Please design the floor of our welding cart, which ties the legs together and carries castors and power source. Datum: centre of its underside, x to the right.

The four corner legs leave 1112 × 658 mm between their inner faces. Their M6 screws sit 30 mm up: at x ±502 and ±532 on the long sides, and 307 mm either side of centre on the ends. Castors bolt underneath at (±375, ±265), four M8 each on 80 × 60 mm. A step plate bolts under the right end with M6 at x 356 and 531, y ±53 and ±159. A partition takes one M6 per long side at x −21, and an earth bolt M6 goes through the rear side at x −420, all 30 mm up.

Loads: 22 kg power source; 1200 N on one castor over uneven floor; 2.5 kN downward pull from the step's outer screw row. 300 a year.

Everything bolts either to a flat floor or to upright sides 30 mm up, so one folded sheet does the whole job. I use 3 mm S235, laser-cut with all its holes and bent up 50 mm on four sides. The sides stop 10 mm short of each corner, which leaves the bends free and needs no welding.

The sides are the beams. A castor with 1200 N stands 142 mm inward of the leg screws: 170 N m on a flange of 3 × 50² / 6 = 1250 mm³ is 136 MPa. The step is worse. Its 2.5 kN pulls close to the end flange, which spans 614 mm between leg screws and sees about 250 N m, or 200 MPa if the floor gives no help. That is under the steel's 235 MPa, but close enough to test.

Holes are 6.6 mm for M6 and 9 mm for M8.

The model, in build123d:

```python
"""Tray, drawn at its height in the cart: z = 0 is the ground, and the brief's datum, the centre of the underside, lies at (0, 0, 155)."""

from build123d import *

CLEAR = {2.5: 2.9, 3: 3.4, 4: 4.5, 5: 5.5, 6: 6.6, 8: 9, 12: 13, 16: 17}
TOP = (1200, 750, 16)
TOP_Z = 914
FRAME_X, FRAME_Y, FRAME_TOP = 560, 333, TOP_Z - TOP[2]
LEG_T = 4
SHEET = 3
INNER_X, INNER_Y = FRAME_X - LEG_T, FRAME_Y - LEG_T
TRAY_Z, TRAY_H = 155, 50
DIVIDER_X = -38
SHELF_ROWS = (25, 200)
SHELF_PITCH = 106
CASTOR_AT = (375, 265)
CASTOR_HOLES = (80, 60)
DOWN = (Align.CENTER, Align.CENTER, Align.MAX)


def outline(*corners, plane=Plane.XY):
    """A sketch through corners (u, v); a third entry such as "C0.5" or "R6" chamfers or rounds that corner."""
    with BuildSketch(plane) as sketch:
        with BuildLine():
            Polyline(*[c[:2] for c in corners], close=True)
        make_face()
        for u, v, edge in (c for c in corners if len(c) == 3):
            corner = sketch.vertices().sort_by_distance((u, v, 0))[0]
            (chamfer if edge[0] == "C" else fillet)(corner, float(edge[1:]))
    return sketch.sketch


def at_height(points, z):
    return [Pos(x, y, z) for x, y in points]


def folded(points, t, r, plane):
    """The section of a sheet t thick that lies left of the line through points, with bends of inside radius r."""
    p = [Vector(q) for q in points]
    ways = [(b - a).normalized() for a, b in zip(p, p[1:])]
    near, far = [], []
    for point, before, after in zip(p, [ways[0], *ways], [*ways, ways[-1]]):
        shift = (before + after).rotate(Axis.Z, 90) * (t / (1 + before.dot(after)))
        turn = before.cross(after).Z
        radii = [[], []] if abs(turn) < 1e-9 else [[f"R{r + t}"], [f"R{r}"]][::1 if turn > 0 else -1]
        near.append((point.X, point.Y, *radii[0]))
        far.append((point.X + shift.X, point.Y + shift.Y, *radii[1]))
    return outline(*near, *far[::-1], plane=plane)


SIDES = (-1, 1)
TURNED_ROUND = Rot(0, 0, 180)


def on_front(x, z, y=-FRAME_Y):
    return Pos(x, y, z) * Rot(90, 0, 0)


def on_end(x, y, z, way):
    return Pos(x, y, z) * Rot(0, 90 * way, 0)


def both_sides(seats):
    return [turn * seat for turn in (Pos(), TURNED_ROUND) for seat in seats]


def rectangle_points(length, width):
    return [(a * length / 2, b * width / 2) for a in SIDES for b in SIDES]


SILL_Z = TRAY_Z + 30
LEG_SCREWS = both_sides([on_front(side * (FRAME_X - x), z) for side in SIDES
                         for x, z in ((58, FRAME_TOP - 25), (28, FRAME_TOP - 55), (58, FRAME_TOP - 85), (28, SILL_Z), (58, SILL_Z))]
                        + [on_end(side * FRAME_X, 26 - FRAME_Y, z, side) for side in SIDES for z in (FRAME_TOP - 50, SILL_Z)])
DIVIDER_SCREWS = [Pos(DIVIDER_X + 17, side * INNER_Y, z) * Rot(-90 * side, 0, 0) for side in SIDES for z in (FRAME_TOP - 62, FRAME_TOP - 82, SILL_Z)]
SHELF_SCREWS = [Pos(INNER_X - x, y, TRAY_Z + SHEET) for x in SHELF_ROWS for y in ((k - 1.5) * SHELF_PITCH for k in range(4))]
EARTH_STUD = on_front(-420, SILL_Z, INNER_Y - SHEET)
CASTORS = rectangle_points(2 * CASTOR_AT[0], 2 * CASTOR_AT[1])
CASTOR_BOLTS = [(x + u, y + v) for x, y in CASTORS for u, v in rectangle_points(*CASTOR_HOLES)]

high = TRAY_Z + TRAY_H
with BuildPart() as tray:
    for plane, across, along in ((Plane.XZ, INNER_X, INNER_Y), (Plane.YZ, INNER_Y, INNER_X)):
        extrude(folded([(-across, high), (-across, TRAY_Z), (across, TRAY_Z), (across, high)], SHEET, SHEET, plane), amount=along - 10, both=True)
    for seats, d in (([*LEG_SCREWS, *SHELF_SCREWS, *DIVIDER_SCREWS, EARTH_STUD], CLEAR[6]), (at_height(CASTOR_BOLTS, TRAY_Z + SHEET), CLEAR[8])):
        with Locations(*seats):
            Cylinder(d / 2, 8, align=DOWN, mode=Mode.SUBTRACT)

result = tray.part
```
